The gearbox of a robot mop needs its upper half. It steadies the tops of a shaft and a gear pin, and keeps the motor in place when a parcel is dropped.

From the shaft's axis at the floor, z up, motor toward +y:
- The lower case ends at z 45.5. Its three screw bosses, 5.8 mm across, stand up to z 46.7 at (±23, 52) and (0, -30); screws are 2.6 mm.
- Shaft end: 2.5 mm, turns at 300 rpm, about 12 N sideways. Its tip moves between z 57.3 and 63.3, and the gear hub on it rises to z 55. The gear itself, 42.7 mm across, rises to z 51.7.
- Pin: 3 mm, at y 26, top at z 58.2. The gear on it is 42.7 mm across and ends at z 56.2.
- Motor: 28 g, axis at y 52, front face at z 47.5, centre boss 8 mm across. Its pinion is 12.5 mm across.
- A panel lies above at z 61, raised to 64 over the shaft.
- Grease inside, 100,000 a year.

The cover carries a running shaft, so I mould it in acetal and let the plastic be the bearing. It is a drafted hood with 1.6 mm walls that follows the gears' outline, and its top at z 60 stays 1 mm under the panel.

The shaft passes right through a bore of 2.65 mm, from z 55.4 to 60. That is 4.6 mm of bearing, of which about 1.3 mm, between lead-in and chamfer, still holds the shaft when it is fully down, and its foot leaves 0.4 mm over the risen hub. Beside it a blind 3.1 mm bore steadies the pin with a little play, since the pin is fixed at its other end.

Two ribs hang from the roof to the motor's face, 9 mm either side of its axis. They clear both the boss and the pinion and save a clamp or motor screws.

Three ears sit over the case's bosses in 6 mm sockets, 1.2 mm deep. These line up the two halves, so the bearings face each other before the screws go in.

CAD program (build123d, mm):

```python
"""Gear cover. Upper half of the gearbox: it holds the pin and the shaft at their tops, and the motor down."""

import math
from build123d import *

WALL = 2
THIN = 1.6  # inner walls
ROOT_R = 0.5  # inside corners
DRAFT = 1
FIT = 0.2  # play between mouldings
CLEAR_D = 2.9
BOSS_D = 5.8
TOWER_D = 9
SEAT_DEEP = 1.2  # a boss stands this deep in its collar
TIP_D = 2.5  # the shaft's end, on which the gear's hub is pressed up to the shoulder
RUN_PLAY = 0.15  # in the greased bores
RISE = 2
DROP = 4
DOME_TOP = 44
MODULE = 0.8
PINION_TEETH = 13
WHEEL_TEETH = 52
CENTRES = MODULE * (PINION_TEETH + WHEEL_TEETH) / 2
FACE = 4
GEAR_HUB_D = 6.4
SHAFT_GEAR_HUB = (DOME_TOP + DROP, 53)  # from the shaft's shoulder up
LOW_MESH_Z = 45.7
HIGH_MESH_Z = LOW_MESH_Z + FACE + RISE + 0.5
PIN = (3, 20)  # ISO 2338
PIN_Z = 38.2
CASE_SPLIT = 45.5
CASE_ROOF = PIN_Z + PIN[1] + 0.2
CASE_R = 23.2
CASE_MOTOR_R = 15
EAR_TOP = CASE_SPLIT + SEAT_DEEP + WALL
MOTOR_Y = 2 * CENTRES
MOTOR_Z = 47.5  # its front face
MOTOR_FOOT_X = 9  # where the cover bears on it
COVER_SCREWS = [(-23, MOTOR_Y), (23, MOTOR_Y), (0, -30)]
LOW = (Align.CENTER, Align.CENTER, Align.MIN)


def lean(height, angle=DRAFT):
    """What a drafted wall leans over that height."""
    return abs(height) * math.tan(math.radians(angle))


def at(points, z):
    return [(x, y, z) for x, y in points]


def section(corners):
    """A face in the XZ plane from (x, z) or (x, z, radius) corners."""
    with BuildSketch(Plane.XZ) as face:
        with BuildLine():
            Polyline(*[c[:2] for c in corners], close=True)
        make_face()
        for c in corners:
            if len(c) > 2:
                fillet(face.vertices().sort_by_distance((c[0], c[1], 0))[0], c[2])
    return face.sketch


def turned(corners):
    """A section revolved about z."""
    with BuildPart() as body:
        revolve(section(corners), Axis.Z)
    return body.part


def post(d, height, angle=DRAFT):
    """A drafted boss or core pin of diameter d at z = 0; it hangs down if the height is negative."""
    return turned([(0, 0), (d / 2, 0), (d / 2 - lean(height, angle), height), (0, height)])


def rib(length, width, height, angle=DRAFT / 2):
    """A drafted rib along x on z = 0; it hangs down if the height is negative."""
    with BuildPart() as wall:
        with BuildSketch():
            Rectangle(length, width)
        with BuildSketch(Plane.XY.offset(height)):
            Rectangle(length - 2 * lean(height, angle), width - 2 * lean(height, angle))
        loft(ruled=True)
    return wall.part


def rooted(feature):
    """A boss or rib that stands or hangs on a wall at z = 0, with a fillet round its root."""
    foot = feature.faces().sort_by_distance((0, 0, 0))[0]
    with BuildPart() as whole:
        add(feature)
        extrude(Face(foot.outer_wire().offset_2d(ROOT_R + 0.1, Kind.INTERSECTION)), 0.3, dir=foot.normal_at())
        fillet([edge for edge in whole.edges().filter_by_position(Axis.Z, -0.01, 0.01) if foot.is_inside(edge @ 0.5)], ROOT_R)
    return whole.part


def bore(d, depth, draft=0):
    """A hole with a lead-in, from z = 0 down, or up if the depth is negative; it measures d at half its depth."""
    lead, slant = 0.3, lean(depth, draft) / 2
    return turned([(0, 0), (d / 2 + slant + lead, 0), (d / 2 + slant, -math.copysign(lead, depth)), (d / 2 - slant, -depth), (0, -depth)])


def polar(r, angle):
    return r * math.cos(angle), r * math.sin(angle)


def case_outline(grow, z):
    """The room round the two wheels and the motor's pinion."""
    big, small = CASE_R + grow, CASE_MOTOR_R + grow
    slant = math.asin((big - small) / CENTRES)
    (ax, ay), (bx, by) = polar(big, slant), polar(small, slant)
    with BuildSketch(Plane.XY.offset(z)) as outline:
        with BuildLine():
            ThreePointArc((-big, 0), (0, -big), (big, 0))
            ThreePointArc((bx, MOTOR_Y + by), (0, MOTOR_Y + small), (-bx, MOTOR_Y + by))
            for side in (-1, 1):
                Line((side * big, 0), (side * big, CENTRES))
                RadiusArc((side * big, CENTRES), (side * ax, CENTRES + ay), -side * big)
                Line((side * ax, CENTRES + ay), (side * bx, MOTOR_Y + by))
        make_face()
    return outline.sketch


with BuildPart() as cover:
    extrude(case_outline(THIN, CASE_SPLIT), CASE_ROOF + THIN - CASE_SPLIT, taper=DRAFT)
    fillet(cover.faces().sort_by(Axis.Z)[-1].edges(), 2)
    # Ears, which sit on the case's bosses
    with BuildSketch(Plane.XY.offset(CASE_SPLIT)):
        with Locations((0, MOTOR_Y)):
            SlotCenterToCenter(2 * COVER_SCREWS[1][0], TOWER_D)
        with Locations((0, COVER_SCREWS[2][1] / 2)):
            SlotCenterToCenter(-COVER_SCREWS[2][1], TOWER_D, rotation=90)
    extrude(amount=EAR_TOP - CASE_SPLIT, taper=DRAFT)
    with BuildPart(mode=Mode.SUBTRACT) as room:
        extrude(case_outline(0, CASE_SPLIT), CASE_ROOF - CASE_SPLIT, taper=DRAFT)
        fillet(room.faces().sort_by(Axis.Z)[-1].edges(), ROOT_R)
    with Locations(*at(COVER_SCREWS, CASE_SPLIT)):
        add(bore(BOSS_D + FIT, -SEAT_DEEP), mode=Mode.SUBTRACT)
        Cylinder(CLEAR_D / 2, EAR_TOP - CASE_SPLIT, align=LOW, mode=Mode.SUBTRACT)
    # Upper bearing of the shaft, seat of the pin
    for y, foot, top, d in ((0, SHAFT_GEAR_HUB[1] + RISE + 0.4, CASE_ROOF + THIN, TIP_D + RUN_PLAY), (CENTRES, HIGH_MESH_Z + FACE + 0.3, CASE_ROOF, PIN[0] + 0.1)):
        with Locations((0, y, CASE_ROOF)):
            add(rooted(post(GEAR_HUB_D, foot - CASE_ROOF)))
        with Locations((0, y, foot)):
            add(bore(d, foot - top), mode=Mode.SUBTRACT)
    # Feet on the motor's face
    with Locations((-MOTOR_FOOT_X, MOTOR_Y, CASE_ROOF), (MOTOR_FOOT_X, MOTOR_Y, CASE_ROOF)):
        add(rooted(rib(THIN, 7, MOTOR_Z - CASE_ROOF)))

result = cover.part
```
